Housing and air cylinder of a small gripper, 5,000 a year. Datum: base centre, z up, x across the wide face.

- Piston with a 20 mm seal (20.4 free), 8 bar, running between an end plug's face at z 8 and a stop at z 36.5.
- Plug: 20.42 mm, flange 20.92, on a DIN 472 21 × 1 ring at z 1.5. It must sink 0.3 mm for fitting.
- 8 mm rod upward, with lip seal 8 × 12 × 2 and bush 8 × 14 × 4 (r7). Its 21.94 × 10 mm fork dips to z 44.5.
- Jaw head: seats at z 59; 22 mm bore, cheeks 16 mm apart down to z 48, the corners between bore and cheeks rounded to R 6.5, 3 mm pins at x ±16, z 53.5. Jaw roots 5.5 mm thick dip to z 54.6 at x ±8.5, rising to z 59 at x ±14.
- Robot: M5 through at x ±16, z 44. On −x, M5 with 7 mm sleeves at y ±7, z 37; 4 mm dowels at y ±8, z 25. Base pattern free.
- Two M5 air fittings on +x.
- 4 mm round and 8 mm T-slot switches.

Room: 45 × 30 mm.

The switch slots run the full length, so an extrusion in 6063-T6 supplies them and machining does the rest. Hard anodising gives the piston a wear surface.

The section is 40 × 26 mm. The round slots sit 8.5 mm off centre, which leaves 1.42 mm to the plug's seat, the thinnest wall under pressure: 0.8 × 10.25 / 1.42 = 5.8 MPa.

The piston's bore and the plug's seat are bored from the base, the rod seal's gland and the bush seat from the top. The plug's seat is 20.5 mm and runs past the lower airway, so the free 20.4 mm seal passes that hole without being squeezed. Each port feeds its end of the bore through a 1 mm drilling that also throttles the piston.

The bush seat is 13.985 mm. That press fit alone holds the rod seal against 0.8 × 63.3 = 51 N.

On top, a tongue carries a 21.92 mm round pilot to centre the head and flats 15.92 mm apart to clock it. The pin holes are 3.03 mm, so the pins don't fight the pilot. The fork's pocket and a 6 mm wide notch, 3 mm deep, clear the jaw roots.

The part in CadQuery (millimetres):

```python
"""Body."""

from math import radians, tan
import cadquery as cq

M5 = (5, 0.8)
DRILL_POINT, REAMING = 140, 0.2
THREAD_MOUTH, EDGE, BREAK = 0.3, 0.3, 0.2
PRESS, RUN = 0.015, 0.03  # holes lie this much under the size of a bought pin or bush, or over it
PIN_D = 3
WIDTH, DEPTH, CORNER_R = 40, 26, 1
SEAM_Z, SEAM_GAP, BODY_H = 48, 0.15, 59  # the head bears on the top of the tongue; the gap lies under its cheeks
CHEEK_GAP, TONGUE_PLAY = 16, 0.08
TONGUE = CHEEK_GAP - TONGUE_PLAY
HEAD_BORE, TONGUE_BLEND = 22, 6.5  # one bore centres the head on the tongue's round pilot and guides the fork
C_SLOT_X, C_SLOT_D, C_SLOT_MOUTH, C_SLOT_SINK = 8.5, 4.3, 3, 2.1  # C-slot for 4 mm round proximity switches
T_SLOT_MOUTH, T_SLOT_W, T_SLOT_DEPTH = 5.2, 6.6, 6.8  # T-slot for 8 mm series proximity switches
T_SLOT_LIP, T_SLOT_RAMP, T_SLOT_R = 2.8, 1, 0.5
DOVETAIL_MOUTH, DOVETAIL_W, DOVETAIL_DEPTH = 9, 11, 1.2
LIP_R = 0.25
CROSS_X, CROSS_Z = 16, 44  # M5 from either wide face; an M4 screw passes right through
HEAD_PIN_Z = 53.5
TONGUE_HOLE = PIN_D + RUN
SIDE_Y, SIDE_Z = 7, 37
SIDE_THREAD, SIDE_DRILL = 5.8, 7.2  # depths
SLEEVE_D, SLEEVE_DEPTH, SLEEVE_MOUTH = 7, 1.6, 0.4  # seat for a 7 mm centring sleeve
DOWEL_D, DOWEL_Y, DOWEL_Z = 4, 8, 25  # ISO 8734 dowel, 4 mm
DOWEL_DEPTH, DOWEL_DRILL = 5, 5.7
BASE_X, BASE_Y, BASE_THREAD, BASE_DRILL = 15, 8.5, 10, 12.5  # two M5 and a dowel hole in the base
BASE_THREADS, BASE_DOWEL = [(BASE_X, -BASE_Y), (-BASE_X, BASE_Y)], (-BASE_X, -BASE_Y)
PORT_Y, SPOT_D, SPOT_DEPTH = 7.7, 9.5, DOVETAIL_DEPTH  # room for a fitting's 8 mm hexagon
CLOSE_PORT = (-PORT_Y, 36.5)  # feeds the rod side; half a diameter of metal lies between it and the cross thread
OPEN_PORT = (PORT_Y, 10)  # feeds the cap side
RUNOUT_W = 6  # the closing port's spot face runs out through the front corner
RUNOUT_Z = CLOSE_PORT[1] + (SPOT_D - RUNOUT_W) / 2
GASKET_D, GASKET_DEPTH = 8.5, SPOT_DEPTH + 0.25  # seat for an M5 fitting's sealing ring, below the extruded surface
PORT_THREAD, PORT_DRILL = 5.2, 6.5
AIRWAY_D, AIRWAY_Y, AIRWAY_DROP, AIRWAY_END_X = 1, 6.5, 0.7, 7  # passes between the C-slot and the T-slot
AIRWAYS = [(AIRWAY_Y * y / PORT_Y, z - AIRWAY_DROP) for y, z in (CLOSE_PORT, OPEN_PORT)]
RECESS_D, RECESS_DEPTH = 21, 3.75  # the cap can sink 0.3 inward past its working place, clear of the ring's groove
CLIP_GROOVE_D, CLIP_GROOVE_W, CLIP_Z = 22, 1.1, 1.5  # DIN 472, 21 x 1
CAP_SEAT, CAP_SEAT_TOP = 20.5, 10.2  # the lower airway opens in this seat, which is wider than the free piston seal
BORE, BORE_TOP, LEAD_ANGLE = 20, 36.5, 30  # fine-bored to Ra 0.4
ROD_HOLE, ROD_LAND = 8.2, 1
GLAND_D, GLAND_W, GLAND_Z = 12, 2.5, BORE_TOP + ROD_LAND  # for a lip seal 8 x 12 x 2; the bush closes it
BUSH_SIZE = 14
BUSH_L = 4
BUSH_Z = GLAND_Z + GLAND_W
BUSH_SEAT = BUSH_SIZE - PRESS  # this fit alone holds the rod seal against the air, also in a warm body
POCKET_L, POCKET_W, POCKET_R, POCKET_Z = 23, 15, 6.2, BUSH_Z + BUSH_L
NOTCH_W, NOTCH_DEPTH = 6, 3  # clears the heels of the jaws


def core(thread):
    """The tap drill of a thread."""
    return thread[0] - thread[1]


def point(d):
    """The length of a drill's point."""
    return d / 2 / tan(radians(DRILL_POINT / 2))


def lead(step):
    """The length of a lead-in that a seal passes."""
    return step / tan(radians(LEAD_ANGLE))


def on_face(tool, at, normal):
    """A cutter moved to a point of a face, its z axis along the face's normal."""
    return tool.val().moved(cq.Plane(origin=at, normal=normal).location)


def disc(d, z, h):
    """A round feature on the z axis."""
    return cq.Workplane(origin=(0, 0, z)).circle(d / 2).extrude(h)


def turned(profile):
    """A cutter's shape: (radius, z) revolved about z."""
    return cq.Workplane("XZ").polyline(profile).close().revolve(360, (0, 0, 0), (0, 1, 0))


def countersink(d, mouth):
    return turned([(0, 0), (d / 2 + mouth, 0), (0, -d / 2 - mouth)])


def blind_hole(d, length, drill, depth, mouth, flat=False):
    """Drilled to depth, then reamed or tapped to d over length."""
    r, c = d / 2, drill / 2
    return turned([(0, 0), (r + mouth, 0), (r, -mouth), (r, -length), (c, -length), (c, -depth),
                   (0, -depth - (0 if flat else point(drill)))])


def tapped_hole(thread, length, depth, flat=False):
    return blind_hole(thread[0], length, core(thread), depth, THREAD_MOUTH, flat)


def extrusion():
    """The extrusion: a T-slot under a shallow dovetail in each narrow face, two C-slots in each wide face."""
    x = WIDTH / 2
    flank = [(x, DOVETAIL_MOUTH / 2), (x - DOVETAIL_DEPTH, DOVETAIL_W / 2), (x - DOVETAIL_DEPTH, T_SLOT_MOUTH / 2),
             (x - T_SLOT_LIP, T_SLOT_MOUTH / 2), (x - T_SLOT_LIP - T_SLOT_RAMP, T_SLOT_W / 2), (x - T_SLOT_DEPTH, T_SLOT_W / 2)]
    t_slot = cq.Workplane().polyline(flank + [(u, -v) for u, v in reversed(flank)]).close().extrude(BODY_H)
    bar = (
        cq.Workplane()
        .rect(WIDTH, DEPTH)
        .extrude(BODY_H)
        .edges("|Z")
        .fillet(CORNER_R)
        .cut(t_slot)
        .cut(t_slot.rotate((0, 0, 0), (0, 0, 1), 180))
        .rarray(2 * C_SLOT_X, DEPTH - 2 * C_SLOT_SINK, 2, 2)
        .circle(C_SLOT_D / 2)
        .cutBlind(BODY_H)
        .rarray(2 * C_SLOT_X, DEPTH, 2, 2)
        .rect(C_SLOT_MOUTH, 2 * C_SLOT_SINK)
        .cutBlind(BODY_H)
    )
    lips = flank[:3] + [(C_SLOT_X + side * C_SLOT_MOUTH / 2, DEPTH / 2) for side in (-1, 1)]
    for corners, radius in ((lips, LIP_R), (flank[-1:], T_SLOT_R)):
        bar = (
            bar.edges("|Z")
            .filter(lambda e: any(abs(abs(e.Center().x) - a) + abs(abs(e.Center().y) - b) < 1e-4 for a, b in corners))
            .fillet(radius)
        )
    return bar


# two flats that clock the head, blended into the round pilot that centres it
tongue = (
    cq.Workplane(origin=(0, 0, SEAM_Z - SEAM_GAP))
    .rect(WIDTH + 2, TONGUE)
    .extrude(BODY_H)
    .union(disc(HEAD_BORE - TONGUE_PLAY, SEAM_Z - SEAM_GAP, BODY_H))
    .edges("|Z")
    .filter(lambda e: abs(e.Center().x) < HEAD_BORE / 2)
    .fillet(TONGUE_BLEND)
)
cylinder = turned([(0, 0), (RECESS_D / 2 + EDGE, 0), (RECESS_D / 2, EDGE), (RECESS_D / 2, RECESS_DEPTH),
                   (CAP_SEAT / 2, RECESS_DEPTH + lead((RECESS_D - CAP_SEAT) / 2)), (CAP_SEAT / 2, CAP_SEAT_TOP),
                   (BORE / 2, CAP_SEAT_TOP + lead((CAP_SEAT - BORE) / 2)), (BORE / 2, BORE_TOP),
                   (ROD_HOLE / 2, BORE_TOP), (ROD_HOLE / 2, GLAND_Z), (GLAND_D / 2, GLAND_Z),
                   (GLAND_D / 2, BUSH_Z - lead(EDGE)), (GLAND_D / 2 + EDGE, BUSH_Z), (BUSH_SEAT / 2, BUSH_Z),
                   (BUSH_SEAT / 2, POCKET_Z - EDGE), (BUSH_SEAT / 2 + EDGE, POCKET_Z), (0, POCKET_Z)])
side_hole = (
    tapped_hole(M5, SIDE_THREAD, SIDE_DRILL)
    .translate((0, 0, -SLEEVE_DEPTH))
    .union(disc(SLEEVE_D, -SLEEVE_DEPTH, SLEEVE_DEPTH))
    .union(countersink(SLEEVE_D, SLEEVE_MOUTH))
)
base_thread = tapped_hole(M5, BASE_THREAD, BASE_DRILL)
port = (
    tapped_hole(M5, PORT_THREAD, PORT_DRILL, flat=True)
    .union(disc(GASKET_D, 0, GASKET_DEPTH))
    .union(disc(SPOT_D, GASKET_DEPTH - SPOT_DEPTH, SPOT_DEPTH))
)
dowel_hole = blind_hole(DOWEL_D, DOWEL_DEPTH, DOWEL_D - REAMING, DOWEL_DRILL, BREAK)
thread_mouth = countersink(M5[0], THREAD_MOUTH)
pin_mouth = countersink(TONGUE_HOLE, EDGE)

body = extrusion()

# tongue
around_tongue = cq.Workplane(origin=(0, 0, SEAM_Z - SEAM_GAP)).rect(WIDTH, DEPTH).extrude(BODY_H).cut(tongue)
body = (
    body.cut(around_tongue)
    .faces(">Z")
    .edges()
    .filter(lambda e: abs(e.Center().y) > TONGUE / 2 - EDGE)
    .chamfer(EDGE)
)

# cylinder, rod gland and ring groove
body = body.cut(cylinder).cut(disc(CLIP_GROOVE_D, CLIP_Z, CLIP_GROOVE_W))

# pocket for the fork, notches for the jaws
pocket = (
    cq.Workplane(origin=(0, 0, POCKET_Z))
    .rect(POCKET_L, POCKET_W)
    .extrude(BODY_H - POCKET_Z)
    .edges("|Z")
    .fillet(POCKET_R)
)
notches = (
    cq.Workplane(origin=(0, 0, BODY_H - NOTCH_DEPTH))
    .rect(WIDTH - 2 * (T_SLOT_DEPTH - T_SLOT_R), NOTCH_W)
    .extrude(NOTCH_DEPTH)
)
body = body.cut(pocket).cut(notches)

# cross threads, and H7 holes for the head pins
for d, mouth, across, z in ((M5[0], thread_mouth, DEPTH, CROSS_Z), (TONGUE_HOLE, pin_mouth, TONGUE, HEAD_PIN_Z)):
    holes = cq.Workplane("XZ").pushPoints([(-CROSS_X, z), (CROSS_X, z)]).circle(d / 2).extrude(DEPTH, both=True)
    body = body.cut(holes)
    for x in (-CROSS_X, CROSS_X):
        for side in (-1, 1):
            body = body.cut(on_face(mouth, (x, side * across / 2, z), (0, side, 0)))

# side mounting face
for side in (-1, 1):
    body = body.cut(on_face(side_hole, (-WIDTH / 2, side * SIDE_Y, SIDE_Z), (-1, 0, 0)))
    body = body.cut(on_face(dowel_hole, (-WIDTH / 2, side * DOWEL_Y, DOWEL_Z), (-1, 0, 0)))

# base
for at in BASE_THREADS:
    body = body.cut(on_face(base_thread, (*at, 0), (0, 0, -1)))
body = body.cut(on_face(dowel_hole, (*BASE_DOWEL, 0), (0, 0, -1)))

# ports, each with its airway to one end of the bore
for at in (CLOSE_PORT, OPEN_PORT):
    body = body.cut(on_face(port, (WIDTH / 2 - GASKET_DEPTH, *at), (1, 0, 0)))
runout = (
    cq.Workplane()
    .box(SPOT_DEPTH, DEPTH / 2, RUNOUT_W)
    .translate((WIDTH / 2 - SPOT_DEPTH / 2, -PORT_Y - DEPTH / 4, RUNOUT_Z))
)
body = body.cut(runout)
for at in AIRWAYS:
    body = body.cut(on_face(disc(AIRWAY_D, 0, WIDTH / 2), (AIRWAY_END_X, *at), (1, 0, 0)))

result = body
```
